Make the floor of a benchtop DNA sequencer, which carries the other 16 kg (32 kg at most in all) on four levelling feet with M8 studs 11 mm long at (±113, 0) and (±113, 393); x is from the centreline, y rearward from the front feet. On it stand two walls with captive M3 nuts at (±131, 81), (±131, 99), (±117, 44), (±124, 410) and 4.5 mm holes at (±124, 276), a circuit board on M3 pillars (3 × 3 grid without its middle, pitch 80 × 55, about (0, 143)), a pump on M4 mounts (24 × 84, about (−55, 298)) and an air tank with M3 screws at (13, 293) and (77, 293). Covers take 3.5 mm screws at (±80, −16), (±127, 22), (±136, 126), (±144, 323) and leave 266 mm of width at y = −16 and 318 at 428; an 80 mm fan needs 3,700 mm² of air inlet ahead of the board; 200 a year.

The plate has to join feet, walls, covers and air supply at fixed points, so it is one flat piece of mild steel, laser-cut, with its holes drilled and tapped in a jig and zinc plated against rust.

At 12 mm thick, the 11 mm foot studs screw straight into it and never stand proud inside. The pillars, the tank and the walls' middle screws are threaded into it too, without loose nuts. It weighs 0.127 m² × 12 mm × 7.85 g/cm³ = 12 kg, which makes 28 kg with the rest, under the 32 kg allowed.

Wall, pump and cover screws come from below through clearance holes of 3.4 and 4.5 mm. The outline follows the covers, 1.5 mm inside them at the front corners.

Seven slots of 60 × 11 mm let in air. Together they open about 4,400 mm², more than the fan needs, and they end 20 mm ahead of the board.

The part in build123d (millimetres):

```python
"""Base plate. Here y = 0 lies 188 mm behind the front feet, and the plate's underside is at z = 18, above the table at z = 0."""

from build123d import *

UP = (0, 0, 1)
STAND = (Align.CENTER, Align.CENTER, Align.MIN)
CUT = Mode.SUBTRACT
CLEAR = {2: 2.4, 3: 3.4, 4: 4.5}


def pair(*points):
    """The points, and their mirror images on the left."""
    return [(side * x, *rest) for side in (1, -1) for x, *rest in points]


def level(points, z):
    return [(x, y, z) for x, y in points]


def grid(xs, ys):
    return [(x, y) for y in ys for x in xs]


def span(size, middle=0):
    return middle - size / 2, middle + size / 2


def shifted(points, origin):
    return [(x + tuple(origin)[0], y + tuple(origin)[1]) for x, y in points]


SEAM = 53
REAR = 242
LOWER = ((18, 141.5, -212.5, 17, 159, 163, REAR), (244, 147, -218, 17, 170, 174, REAR))
SIDE_LUGS = [(136, -62), (144, 135)]
FRONT_LUGS = pair((80, -204))
CORNER_LUGS = pair((127, -166))
BASE = (18, 30)
PANEL_SCREWS = FRONT_LUGS + CORNER_LUGS + pair(*SIDE_LUGS)
FEET = pair((113, -188), (113, 205))
WALL_SCREWS = pair((131, -89), (131, -107), (117, -144), (124, 222))
MAIN_AT = (0, -45, 40)
MAIN_SCREWS = grid(span(160), (-55, 0, 55)) + grid([0], span(110))
PUMP_AT, PUMP_FEET, TANK_AT, TANK_FEET = (-55, 110, 45), grid(span(24), span(84)), (45, 105, 30), grid(span(64), [0])
BEAM_Y = 88
BEAM_FEET = pair((124, BEAM_Y))


def places(points, way=UP):
    return [Plane(p, z_dir=way).location for p in points]


def bosses(points, way, d, length, mode=Mode.ADD):
    with Locations(*places(points, way)):
        Cylinder(d / 2, length, align=STAND, mode=mode)


def holes(points, way, d, depth):
    bosses(points, way, d, depth, CUT)


def outline(row, inset=0):
    """The barrel-shaped plan of a cover."""
    z, x0, y0, bow, x1, x2, y2 = row
    x0, y0, x1, x2, y2 = x0 - inset, y0 + inset, x1 - inset, x2 - inset, y2 - inset
    with BuildSketch(Plane.XY.offset(z)) as plan:
        with BuildLine():
            ThreePointArc((-x0, y0), (0, y0 - bow), (x0, y0)) if bow else Line((-x0, y0), (x0, y0))
            ThreePointArc((x0, y0), (x1, SEAM), (x2, y2))
            Line((x2, y2), (-x2, y2))
            ThreePointArc((-x2, y2), (-x1, SEAM), (-x0, y0))
        make_face()
    return plan.sketch.face()


t = BASE[1] - BASE[0]
with BuildPart() as base:
    extrude(outline(LOWER[0][:-1] + (REAR + 7.5,), 10), t, dir=UP)
    with BuildSketch(Plane.XY.offset(BASE[0])):
        with Locations((0, -155)), GridLocations(24, 0, 7, 1):
            SlotOverall(60, 11, rotation=90)
    extrude(amount=t, mode=CUT)
    holes(level(FEET, BASE[0]), UP, 8, t)
    holes(level(WALL_SCREWS, BASE[0]), UP, CLEAR[3], t)
    holes(level(BEAM_FEET, BASE[0]), UP, 4, t)
    holes(level(PANEL_SCREWS + shifted(PUMP_FEET, PUMP_AT), BASE[0]), UP, CLEAR[4], t)
    holes(level(shifted(MAIN_SCREWS, MAIN_AT) + shifted(TANK_FEET, TANK_AT), BASE[0]), UP, 3, t)

result = base.part
```
